The lift-out cargo box of a delivery drone needs a bottom. Its four walls are 3 mm plywood, with inner faces 458 mm apart along x and 254 mm apart along y. The long walls have mortises at x = -160, 0 and 160 mm, and the end walls at y = ±65 mm; each is 40.6 x 3.3 mm. A metal tray lies 6 mm below.

Parcels up to 300 x 180 mm and 5 kg are tied down with two 25 mm webbing straps, at x = ±80. That makes 100 N at full thrust and about 500 N for an instant in a hard landing. The box gets wet and every gram counts. Quantity: five a year.

I cut it by laser from 3 mm plywood, which is light and glues to the walls as one material. Ten tenons, each 40 mm wide and 3 mm long, end flush with the outside of the walls. They carry the load on wood as well as on glue, and they square the box while it sets.

Spread over the width, 100 N gives 100 x 254 / 8 = 3,200 N mm. The section is 458 x 3² / 6 = 687 mm³, so flight stress is about 5 MPa. In a hard landing the sheet may sag until it rests on the tray 6 mm below, which stops it there. Thicker wood would only add weight.

Four slots of 30 x 5 mm let the straps pass under the floor. They sit at y = ±105 mm and leave 205 mm between them, so a 180 mm parcel doesn't cover them. Paint seals the faces and cut edges against water.

The model, in CadQuery:

```python
"""Box floor."""

import cadquery as cq

BOX_X = 232
BOX_Y = 130
PLY = 3
TENON = 40
STRAP_X = 80
STRAP_Y = 105
STRAP_SLOT = (30, 5)

FLOOR_TENONS_X, FLOOR_TENONS_Y = (-160, 0, 160), (-65, 65)

floor = (
    cq.Workplane("XY")
    .rect(2 * (BOX_X - PLY), 2 * (BOX_Y - PLY))
    .extrude(PLY)
)
tenons_x = (
    cq.Workplane("XY")
    .pushPoints([(x, 0) for x in FLOOR_TENONS_X])
    .rect(TENON, 2 * BOX_Y)
    .extrude(PLY)
)
tenons_y = (
    cq.Workplane("XY")
    .pushPoints([(0, y) for y in FLOOR_TENONS_Y])
    .rect(2 * BOX_X, TENON)
    .extrude(PLY)
)
strap_slots = (
    cq.Workplane("XY")
    .rarray(2 * STRAP_X, 2 * STRAP_Y, 2, 2)
    .slot2D(*STRAP_SLOT)
    .extrude(PLY)
)

result = floor.union(tenons_x).union(tenons_y).cut(strap_slots)
```
